Top closure of a cleaning robot's nose, and the base for its controls. Datum: the robot's centre line, on the floor under the hinge of the lid behind this part; x to the robot's left, y aft, z up.
- Rests on metal at z 610: a rear flange with M3 threads at x −190, −100, 94, 204, y −24, and a front frame with M3 at (±112, −131).
- The nose cover slides in from the front and frames it with an opening. The underside of the opening's lip falls to z 612 at the front, so the sheet can't run under it.
- Room: inside that opening, x ±238 at its front edge, y −155.5, widening to ±252 at y −31, with rounded front corners; from y −25 back to y 0, x ±257 between the side covers.
- Controls: 22 mm stop button at (157, −114), 22 mm key switch at (172, −52), 16 mm buttons at (116, −48) and (114, −86).
- Display: face 135 x 71 at (0, −80), four screws at 152 x 64.
- A flat trim panel is taped on top.
- Cleaning spray. The metal frame takes blows. 200 a year.

Its supports are level and nothing of the nose lies over it, so this is a flat sheet. At 3 mm it takes the countersinks, which are 1.7 mm deep. Metal underneath takes the blows, so plastic is enough, and black ABS stands up to cleaning spray.

With no bends and no curvature it needs no tool. A CNC router cuts the outline and every opening in one go, where a laser would melt the edges of ABS and give off poisonous fumes: 22.3 mm holes for stop button and key, 16.2 mm for the push buttons, and a window of 136 x 72 mm that leaves the display half a millimetre a side.

The six fixing holes are countersunk, so the M3 heads lie flush and the trim panel tapes down flat over them. The sheet is 508 mm wide and runs from y −154 to y −1. Its front corners have a 44 mm radius, which keeps them inside the rounded corners of the nose cover's opening. The gap to the nose cover is at least 1.5 mm.

The model, in CadQuery:

```python
"""Console. x and y are the robot's; z = 0 is the underside, at the robot's z 610."""

import cadquery as cq

SEAM = -28
CONSOLE_T = 3
CONSOLE_SCREWS = ((-190, -24), (-100, -24), (94, -24), (204, -24), (-112, -131), (112, -131))
DISPLAY_Y, DISPLAY_SIZE, DISPLAY_PITCH = -80, (136, 72), (152, 64)
STOP_AT, KEY_AT, BUTTONS = (157, -114), (172, -52), ((116, -48), (114, -86))


def whole(half):
    """The corners of an outline that is symmetric about x = 0."""
    return [*half, *((-x, y) for x, y in reversed(half))]


display_window = (
    cq.Workplane("XY", origin=(0, DISPLAY_Y, 0))
    .rect(*DISPLAY_SIZE)
    .extrude(CONSOLE_T)
    .edges("|Z")
    .fillet(4)
)

console = (
    cq.Workplane("XY")
    .polyline(whole(((235, -154), (250, SEAM - 2), (254, SEAM + 2), (254, -1))))
    .close()
    .extrude(CONSOLE_T)
    .edges("|Z")
    .edges("<Y")
    .fillet(44)
    .cut(display_window)
)

console = (
    console.faces(">Z")
    .workplane(origin=(0, 0, CONSOLE_T))
    .pushPoints([STOP_AT, KEY_AT])
    .hole(22.3)  # IEC 60947-5-1 panel holes
    .pushPoints(BUTTONS)
    .hole(16.2)
    .pushPoints(CONSOLE_SCREWS)
    .cskHole(3.4, 6.8, 90)
    .center(0, DISPLAY_Y)
    .rarray(*DISPLAY_PITCH, 2, 2)
    .hole(3.6)
)

result = console
```
